An infrared distance sensor in a robot vacuum's bumper looks sideways at the wall through this window, which also keeps dust and splashes out. The opening is 32.7 x 12.2 mm with 4.1 mm corners, cut straight along the robot's sideways axis; its centre lies 48.3 mm ahead of the bumper's centre and 52 mm above the floor. The skin there is 2.2 mm thick, with an outside radius of 165 mm, and leans inward by 0.6 degrees. The sensor's 22 x 9 mm face is glued behind the window. It should look like a dark, flush part of the bumper and survive knocks against furniture; 30,000 are needed a year.

Infrared has to pass, while the eye should see a dark pane. A tinted polycarbonate that lets infrared through does both, and it is tough enough for a bumper. Injection moulding gives the curved faces directly.

The pane follows the bumper's curve and lean, and lies 0.1 mm below its surface, so that furniture rubs on the skin and not on the window. It is 32.5 x 12 mm, which leaves 0.1 mm all round in the opening.

Behind the skin a flange 1.1 mm thick reaches 1.6 mm beyond the pane on every side. It carries the adhesive, sets the depth, and keeps the window from falling out through the opening. A knock from outside has to be held by the adhesive. Pane and flange are both cut along the same sideways direction as the opening, so the window goes in straight from inside.

The part in FreeCAD (millimetres):

```python
"""Wall window. The origin lies on the floor under the bumper's centre; +x points ahead, and -y to the robot's right, where the window looks out."""

import math
import FreeCAD as App
import Part
from FreeCAD import Vector

DRAFT = 0.6  # degrees
LEAN = math.tan(math.radians(DRAFT))
SKIN = 2.2  # thickness of the bumper's skin
BUMPER_R = 165.2
SEAM_Z = 33
WALL_WINDOW, WALL_WINDOW_AZIMUTH = (32.5, 12, 52, 4), 17


def bumper_r(z):
    return BUMPER_R - (z - SEAM_Z) * LEAN


def within(radius, depth):
    """All that lies deeper than this under a drafted skin."""
    return Part.makeCone(radius(0) - depth, radius(100) - depth, 100)


def patch(radius, prism, outer, inner):
    """The part of a skin, between two depths, that a prism along y covers."""
    return within(radius, outer).common(prism).cut(within(radius, inner))


def wall_window_prism(more=0):
    """The window's rounded outline, as seen from the right, extruded through the skin."""
    width, height, z, r = WALL_WINDOW
    x = BUMPER_R * math.sin(math.radians(WALL_WINDOW_AZIMUTH))
    width, height, r = width + 2 * more, height + 2 * more, r + more
    box = Part.makeBox(width, 50, height, Vector(x - width / 2, -170, z - height / 2))
    corners = [e for e in box.Edges if abs(e.BoundBox.YLength - 50) < 0.01]
    return box.makeFillet(r, corners)


def glaze(radius, prism, behind=SKIN + 0.05, flange=1.6):
    """A pane that lies flush in its opening, with a flange behind the skin."""
    pane = patch(radius, prism(), 0.1, behind)
    rim = patch(radius, prism(flange), behind, behind + 1.1)
    return pane.fuse(rim).removeSplitter()


window = glaze(bumper_r, wall_window_prism)

result = window
Part.show(result)
```
